A drone's 150 g slide-in battery needs a top that closes its case and locks it in the aircraft, released by one thumb. In mm, with x from the centreline, y rearward and z up: the case's rim lies at z 34.3, x ±17.7 from y -40 to 69, then ±21 to y 85 with 8 mm rear corners; its walls are 1.1 thick, and 1.6 mm screws come up through wells ending at z 29, at x ±13.9, y -36.2 and 58.8. Cells lie inside within x ±16.2, from y -32 to 55.5, up to z 32.2, their long edges rounded to 2 mm, and need their swelling room kept free. The aircraft's roof over the battery has its underside at z 35.8, or 35.5 over the front 15 mm, and is 1.2 thick, with a window x ±4.3, y 68.9 to 73.2; the roof and the tail above it end by y 78. The rear wall is notched for x ±6.6 down to z 30. It must resist flame; 50,000 a year.

A separate latch would add a piece and a spring, so the lock is a tongue of the lid itself. Flame-retardant PC-ABS bends without breaking, and one injection moulding forms everything.

The plate is 1.1 mm thick, its top at z 35.4, which passes 0.1 mm under the lowest part of the roof.

Two slots free a tongue 12 mm wide from y 59.5 to the rear edge. A rib thickens it to 1.3 mm behind the cells; its ramp starts at y 55.5, where they end. A 2 mm tongue from y 56 would bend as safely, but its ramp would take up to 0.8 mm of swelling room over the cells' last 3.5 mm. The barb rises to z 37 and catches the full 1.2 mm of the roof. Its sloped front rides in by itself; its upright rear face holds.

Riding in, the barb sinks 1.2 mm, 12.8 mm from the root: a strain of 3 x 1.3 x 1.2/(2 x 12.8²) = 1.4%. At this length a 2 mm tongue would reach 2.2%, and need (2/1.3)³ = 3.6 times the push of the thumb. In square corners at the slots' ends, repeated bending could start a crack: the slots are 1.1 mm wide, and their ends are rounded to a 0.5 mm radius. Three ridges give grip.

Four bosses reach down to the screw wells, and four short ribs, one from each boss out to x ±16.5, locate the lid inside the case walls. They lie ahead of the cells and behind them. Two long ribs beside the walls would hang 0.9 mm down over the outer 0.7 mm of the cells, and leave about 1.7 mm above their rounded edges. A pouch cell swells most in its middle, but the room must be kept free, and nothing of the lid now hangs over the cells.

CAD program (build123d, mm):

```python
"""Battery lid."""

import math
from build123d import *

DRAFT = 1.0
FINE_DRAFT = 0.5
GAP = 0.1
PILOT = 1.65
SMALL_PILOT = 1.3
SMALL_BOSS = 3.6
HULL_END_Y = 69.0
PACK_X, PACK_Y, PACK_Z, PACK_WALL = 17.7, (-40.0, 85.0), (13.5, 34.3), 1.1
CAP_X, CAP_R = 21.0, 8.0
CELL_Y = (-32.0, 55.5)
PACK_SCREWS, PACK_WELL_Z = [(13.9, -36.2), (13.9, 58.8)], 29.0
LATCH_X = 6.0
LATCH_RIB = 0.2
LATCH_ROOT_Y = 59.5
BARB_Y = (69.2, 73.0)
BARB_Z = 37.0


def paired(half):
    """A whole plan from its left half."""
    return [*half, *flipped(half)]


def flipped(corners):
    return [(-x, *rest) for x, *rest in reversed(corners)]


def oblong(x0, x1, y0, y1, r=0.0):
    x0, x1, y0, y1 = *sorted((x0, x1)), *sorted((y0, y1))
    return [(x0, y0, r), (x1, y0, r), (x1, y1, r), (x0, y1, r)]


def outline(corners, z=0.0, inset=0.0):
    """A polygon with rounded corners, drawn in by inset; z is a height, or a function of x and y."""
    turns = []
    for k, (x, y, r) in enumerate(corners):
        here = Vector(x, y)
        a, b = (here - Vector(corners[k - 1][:2])).normalized(), (Vector(corners[(k + 1) % len(corners)][:2]) - here).normalized()
        left_a, left_b, way = Vector(-a.Y, a.X), Vector(-b.Y, b.X), math.copysign(1, a.cross(b).Z)
        here += (left_a + left_b) * (inset / (1 + a.dot(b)))
        r, angle = r and max(r - way * inset, 0.3), a.get_angle(b)
        start = here - a * (r * math.tan(math.radians(angle / 2)))
        centre = start + left_a * (way * r)
        turns.append([centre + (start - centre).rotate(Axis.Z, way * angle * i / 6) for i in range(7)] if r else [here])
    edges = []
    for turn, following in zip(turns, turns[1:] + turns[:1]):
        runs = [turn] * (len(turn) > 1) + [[turn[-1] + (following[0] - turn[-1]) * (i / 6) for i in range(7)]]
        for run in runs:
            points = [Vector(p.X, p.Y, z(p.X, p.Y) if callable(z) else z) for p in run]
            if callable(z):
                edges.append(Edge.make_spline(points, parameters=list(range(7))))
            else:
                edges.append(Edge.make_three_point_arc(*points[::3]) if run is turn else Edge.make_line(*points[::6]))
    return Wire(edges)


def plan(corners, z=0.0, inset=0.0):
    return Face(outline(corners, z, inset))


def polygon(points):
    return Face(Wire.make_polygon(points))


def pad(corners, z0, z1, inset=0.0, draft=DRAFT, mode=Mode.ADD):
    """Extrudes a plan from z0 to z1; it narrows toward z1 by the draft."""
    return extrude(plan(corners, z0, inset), abs(z1 - z0), dir=(0, 0, math.copysign(1, z1 - z0)), taper=draft, mode=mode)


def pocket(corners, z0, z1, inset=0.0, draft=0.0):
    return pad(corners, z0, z1, inset, draft, Mode.SUBTRACT)


def cones(points, d, z0, z1, draft=FINE_DRAFT):
    """Round bosses or holes, d across at z0, that narrow toward z1 by the draft."""
    h, planes = abs(z1 - z0), [Plane((x, y, z0), x_dir=(0.6, 0.8, 0), z_dir=(0, 0, z1 - z0)) for x, y, *_ in points]
    return [Solid.make_cone(d / 2, d / 2 - h * math.tan(math.radians(draft)), h, p) if draft else Solid.make_cylinder(d / 2, h, p) for p in planes]


def boss(points, d, z0, z1, draft=FINE_DRAFT):
    add(cones(points, d, z0, z1, draft))


def bore(points, d, z0, z1, draft=0.0):
    add(cones(points, d, z0, z1, draft), mode=Mode.SUBTRACT)


def pilot(points, z0, z1, d=PILOT):
    """Cored holes for thread-forming screws, open at z0."""
    bore(points, d + 0.005 * abs(z1 - z0), z0, z1, FINE_DRAFT)


PACK = paired([(PACK_X, PACK_Y[0], 2), (PACK_X, HULL_END_Y, 0), (CAP_X, HULL_END_Y, 0), (CAP_X, PACK_Y[1], CAP_R)])

z0, z1 = PACK_Z[1], PACK_Z[1] + PACK_WALL
with BuildPart() as lid:
    pad(PACK, z0, z1, draft=0)
    for side in (1, -1):
        # Short ribs at the bosses locate the lid, clear of the cells' swelling room.
        for x, y in PACK_SCREWS:
            pad(oblong(side * x, side * (PACK_X - PACK_WALL - GAP), y - 0.5, y + 0.5), z0, z0 - 0.9)
        # The slots' ends are rounded, so that the tongue doesn't crack at its root.
        pocket(oblong(side * LATCH_X, side * (LATCH_X + 1.1), LATCH_ROOT_Y, PACK_Y[1] + 1, 0.5), z0, z1)
    boss(paired(PACK_SCREWS), SMALL_BOSS, z0, PACK_WELL_Z)
    pilot(paired(PACK_SCREWS), PACK_WELL_Z, z0 + 0.1, SMALL_PILOT)
    # The latch: a tongue that thickens behind the cells, a barb with a lead-in, and ridges for the thumb.
    rib = [(CELL_Y[1], z0), (LATCH_ROOT_Y, z0 - LATCH_RIB), (PACK_Y[1], z0 - LATCH_RIB), (PACK_Y[1], z0)]
    extrude(polygon([(0, y, z) for y, z in rib]), LATCH_X, dir=(1, 0, 0), both=True)
    extrude(polygon([(0, BARB_Y[0], z1), (0, BARB_Y[1], z1), (0, BARB_Y[1], BARB_Z), (0, BARB_Y[1] - 0.7, BARB_Z)]), 4, dir=(1, 0, 0), both=True)
    for y in (80.4, 82.1, 83.8):
        pad(oblong(-5, 5, y - 0.45, y + 0.45), z1, z1 + 0.6, draft=5)

result = lid.part
```
